- Bearing for a hand-turned load spindle at the top of a column.
- Spindle: 14.92 mm, stainless steel, with a 24 mm collar below the bearing that pushes up with up to 200 N while it turns.
- A circlip on the spindle, 18.2 mm above the collar's face, carries 20 N downward when the load is off.
- Housing: an aluminium cap with a 20 mm bore, 15 mm long. Below the bore is a recess 27 mm wide; its roof is 3 mm above the collar's face.
- Drag is welcome: the spindle must not be turned back by its spring.
- Slow hand turning, a few turns a test, greased. 40 a year.

Because drag helps here, a ball thrust bearing would be the wrong choice as well as the dearer one. A plain flanged bush in phosphor bronze takes the thrust and guides the spindle, and it is turned in one piece.

The flange is 26 mm across and 3 thick, so it covers the 24 mm collar and fills the height under the recess's roof. The contact ring from 16 to 24 mm is 251 mm²; 200 N makes 0.8 MPa, which is light for greased bronze. At a friction of 0.15 it gives about 0.3 N m of drag.

The body is 20.05 mm for a press fit in the 20 mm bore, with a 0.4 mm chamfer to start it. The bore is 15 mm, 0.08 over the spindle; pressing the body in closes it by about 0.03, which leaves 0.05 to turn in. At 18 mm long, its top comes level with the cap and 0.2 mm under the circlip, which can then rest on bronze.

The bore's lower edge has a 0.5 mm chamfer, which is why the contact ring starts at 16 mm. A sharp edge would ride on the small radius that turning leaves at the collar's root: with a radius of 0.4 mm, the collar would stand off the flange by just over 0.2 mm and use up the circlip's 0.2 mm. The chamfer clears a radius of up to 0.5 mm.

The part in CadQuery (millimetres):

```python
"""Thrust bush."""

import cadquery as cq

LEAD = 0.4  # chamfer that starts the body in its bore
ROOT_CHAMFER = 0.5  # clears the radius at the root of the spindle's collar
CAP_THICK = 12
CAP_SPIGOT = 6
THRUST_D = 26
THRUST_HEIGHT = 3
THRUST_SEAT = 20
SPINDLE_D = 15

THRUST_LENGTH, THRUST_PRESS = CAP_SPIGOT + CAP_THICK, THRUST_SEAT / 2 + 0.025
THRUST_OUTSIDE = [
    (THRUST_PRESS - LEAD, THRUST_LENGTH),
    (THRUST_PRESS, THRUST_LENGTH - LEAD),
    (THRUST_PRESS, THRUST_HEIGHT),
    (THRUST_D / 2, THRUST_HEIGHT),
    (THRUST_D / 2, 0),
]
points = [
    (SPINDLE_D / 2, THRUST_LENGTH),
    *THRUST_OUTSIDE,
    (SPINDLE_D / 2 + ROOT_CHAMFER, 0),
    (SPINDLE_D / 2, ROOT_CHAMFER),
]

result = cq.Workplane("XZ").polyline(points).close().revolve(360, (0, 0, 0), (0, 1, 0))
```
